- Keeps dust and water jets (IP65) out of the joint between a motor's encoder cover and the flat shield behind it.
- Datum: the motor's axis. The cover's rim is 60 mm in outer radius, trimmed by flat arcs to 57.5 mm at both sides, and 50.8 mm in inner radius.
- A hollow tower joins the rim on top: 41.5 mm wide, reaching 86 mm above the axis, with walls about 3 mm thick at the sides and 5 mm at the top.
- Four screws stand on a 52 mm radius at 45°, inside cover bosses of 7.5 mm radius. Round each, a metal land 10 mm across holds the two faces 1 mm apart.
- Sees -20 to about 110 °C, and is opened when the encoder is serviced.
- 5,000 a year.

The lands fix the gap at 1 mm, so the gasket needs no strength, only spring. Closed-cell silicone foam stands the heat and seals at low pressure. At 1.5 mm it is squeezed by a third, and the screws still pull metal against metal.

The outline follows the cover's rim and tower, so nothing shows outside. Inside, it follows the rim and the four bosses. Along the tower's sides it is 3.5 mm wide, half a millimetre more than the wall, so a small shift does not uncover the joint. It is narrowest beside the screw holes, at 2.3 mm.

Four 10.4 mm holes clear the lands by 0.2 mm all round. Foam caught on a land would hold the cover off its seat.

The piece is flat with one thickness, so a steel-rule die cuts it from sheet, and the tool stays cheap.

The part in build123d (millimetres):

```python
"""Cover gasket."""

import math
from build123d import *

COVER_LAND_D = 10
GASKET_T = 1.5
CUP_R = 54
COVER_WALL = 3.2
FOOT_R = 60
SIDE_FIN_TIP = 57.5
FIN_CROWN_R = 85
COVER_SCREW_R = 52
COVER_INNER_BOSS_R = 7.5
TOWER_W = 41.5
TOWER_TOP = 86
TOWER_ROOF = 5.5


def polar(radius, degrees):
    return radius * math.cos(math.radians(degrees)), radius * math.sin(math.radians(degrees))


def circle_of(radius, first, count=4):
    return [polar(radius, first + 360 * k / count) for k in range(count)]


COVER_SCREWS = circle_of(COVER_SCREW_R, 45)


def corners(sketch):
    """The vertices at which a sketch's edges meet at an angle."""
    ends = [(edge @ t, edge % t) for edge in sketch.edges() for t in (0, 1)]
    found = []
    for vertex in sketch.vertices():
        at = Vector(vertex)
        ways = [way for end, way in ends if (end - at).length < 1e-4]
        if len(ways) == 2 and ways[0].cross(ways[1]).length > 0.05:
            found.append(vertex)
    return found


def cover_foot():
    """The outer outline of the cover's rim, without the tower."""
    with BuildSketch() as foot:
        Circle(FOOT_R)
        with Locations((SIDE_FIN_TIP - FIN_CROWN_R, 0)):
            Circle(FIN_CROWN_R, mode=Mode.INTERSECT)
        with Locations((FIN_CROWN_R - SIDE_FIN_TIP, 0)):
            Circle(FIN_CROWN_R, mode=Mode.INTERSECT)
    return foot.sketch


def cover_room():
    with BuildSketch() as room:
        Circle(CUP_R - COVER_WALL)
        with Locations(*COVER_SCREWS):
            Circle(COVER_INNER_BOSS_R, mode=Mode.SUBTRACT)
        fillet(corners(room), 3)
    return room.sketch


def tower_outline(inset, top):
    with BuildSketch() as tower:
        RectangleRounded(TOWER_W - 2 * inset, top - 30, 2.5 if inset else 1.5, align=(Align.CENTER, Align.MIN))
    return tower.sketch.moved(Location((0, 30)))


with BuildPart() as gasket:
    with BuildSketch():
        add(cover_foot())
        add(tower_outline(0, TOWER_TOP))
        add(cover_room(), mode=Mode.SUBTRACT)
        add(tower_outline(3.5, TOWER_TOP - TOWER_ROOF), mode=Mode.SUBTRACT)
        with Locations(*COVER_SCREWS):
            Circle(COVER_LAND_D / 2 + 0.2, mode=Mode.SUBTRACT)
    extrude(amount=GASKET_T)

result = gasket.part
```
